Each digit of a prosthetic hand bends because its motor turns a worm that climbs round a fixed wheel. This is the wheel.

- Worm: hardened steel, single start, right-hand, module 0.6, pitch diameter 7 mm, pressure angle 25°. Its axis passes 11 mm from the wheel's, at a right angle. One turn of the worm must move the digit by 14.4°.
- The wheel sits in a slot 4.1 mm wide, on a 3 mm pin through its centre.
- A 2 mm pin, 4.7 mm from the centre, keeps it from turning. When the digit is put on, a groove of the worm faces the wheel 136.8° round from this pin.
- Peak torque 0.99 N m, either way; the digit also holds loads at rest.
- Greased, but not sealed.
- Backlash about 0.1 mm.
- 200 a year.

A step of 14.4° means 25 teeth, and module 0.6 makes the pitch diameter 15 mm, which suits the 11 mm between centres. At peak the worm pushes with 0.99 N m / 7.5 mm = 132 N.

On a plain spur wheel that force would meet the worm at a point. I plunge a hob of the worm's own size into the blank, so the teeth wrap round the worm and bear along lines. The rim is hollowed for this, from 16.7 mm at the edges to 16.2 mm in the middle. Phosphor bronze runs well against the hardened worm when grease is short.

The wheel is 4 mm wide, to slide into its slot. The lock hole lies exactly opposite a tooth. From there to the worm's groove is 43.2°, three pitches, so a tooth meets the groove at assembly. With an odd count the hole then sits under a gap, and 1.05 mm of bronze remains between them. Both holes are chamfered for their pins.

The part in CadQuery (millimetres):

```python
"""Worm wheel."""

import math
import cadquery as cq

PIVOT_D, PIN_D = 3, 2  # ISO 2338 dowels
LEAD_IN = 0.3
TEETH, WHEEL_W, WHEEL_EDGE, HOLLOW_R, PRESSURE = 25, 4, 0.1, 3, 25

MODULE, PITCH_D, BACKLASH, RIM_D = 0.6, 7, 0.1, 16.7
LEAD = math.pi * MODULE
WHEEL_D = MODULE * (TEETH + 2)  # the rim is hollowed down to this
CENTRES = (MODULE * TEETH + PITCH_D) / 2
HOB_R = PITCH_D / 2 + 1.25 * MODULE
LOCK_R = 4.7  # the pin that keeps a digit's wheel from turning


def tooth_gap(z):
    """The gap toward +X that a hob of the worm's own size leaves at this height, as it rolls with the wheel."""
    r, rise, slope = PITCH_D / 2, MODULE / 2, math.tan(math.radians(PRESSURE))
    crest = math.sqrt(HOB_R**2 - z * z)
    foot = max(math.sqrt((r - MODULE) ** 2 - z * z), CENTRES - RIM_D / 2)

    def rolled(u, y, touch=0):
        x, turn = CENTRES - u, (y - touch) / (CENTRES - r)
        return cq.Vector(
            x * math.cos(turn) - touch * math.sin(turn),
            x * math.sin(turn) + touch * math.cos(turn),
            z,
        )

    def flank(side, u):  # u runs from the hob's axis toward the wheel's
        reach = math.hypot(u, z)
        y = rise * math.atan2(z, u) + side * (LEAD / 4 + BACKLASH / 2 + (r - reach) * slope)
        return rolled(u, y, (u - r) * reach / (rise * z / reach + side * slope * u))

    left, right = ([flank(side, crest + (foot - crest) * k / 4) for k in range(5)] for side in (-1, 1))
    curves = (left[::-1], [left[0], rolled(crest, rise * math.atan2(z, crest)), right[0]], right)
    edges = [cq.Edge.makeSpline(points, parameters=list(range(len(points)))) for points in curves]
    return cq.Wire.assembleEdges([*edges, cq.Edge.makeLine(right[-1], left[-1])])


def worm_wheel():
    """Plunge-hobbed: the teeth wrap round the worm and bear along lines. A tooth points along +X."""
    half = WHEEL_W / 2
    blank = cq.Workplane("XY").cylinder(WHEEL_W, RIM_D / 2).edges("%CIRCLE").chamfer(WHEEL_EDGE)
    hollow = (
        cq.Workplane("XZ")
        .moveTo(WHEEL_D / 2 + HOLLOW_R, 0)
        .circle(HOLLOW_R)
        .revolve(360, (0, 0, 0), (0, 1, 0))
    )
    gap = cq.Solid.makeLoft([tooth_gap((half + 0.1) * k / 3) for k in range(-3, 4)])
    gaps = [
        gap.rotate(cq.Vector(0, 0, 0), cq.Vector(0, 0, 1), (k + 0.5) * 360 / TEETH)
        for k in range(TEETH)
    ]
    return blank.cut(hollow).cut(cq.Workplane("XY").newObject(gaps))


result = (
    worm_wheel()
    .faces(">Z")
    .workplane(origin=(0, 0, 0))
    .cskHole(PIVOT_D, PIVOT_D + 2 * LEAD_IN, 90)
    .faces("<Z")
    .workplane(origin=(0, 0, 0))
    .cskHole(PIVOT_D, PIVOT_D + 2 * LEAD_IN, 90)
    .faces(">Z")
    .workplane(origin=(-LOCK_R, 0, 0))
    .cskHole(PIN_D, PIN_D + 2 * LEAD_IN, 90)
)
```
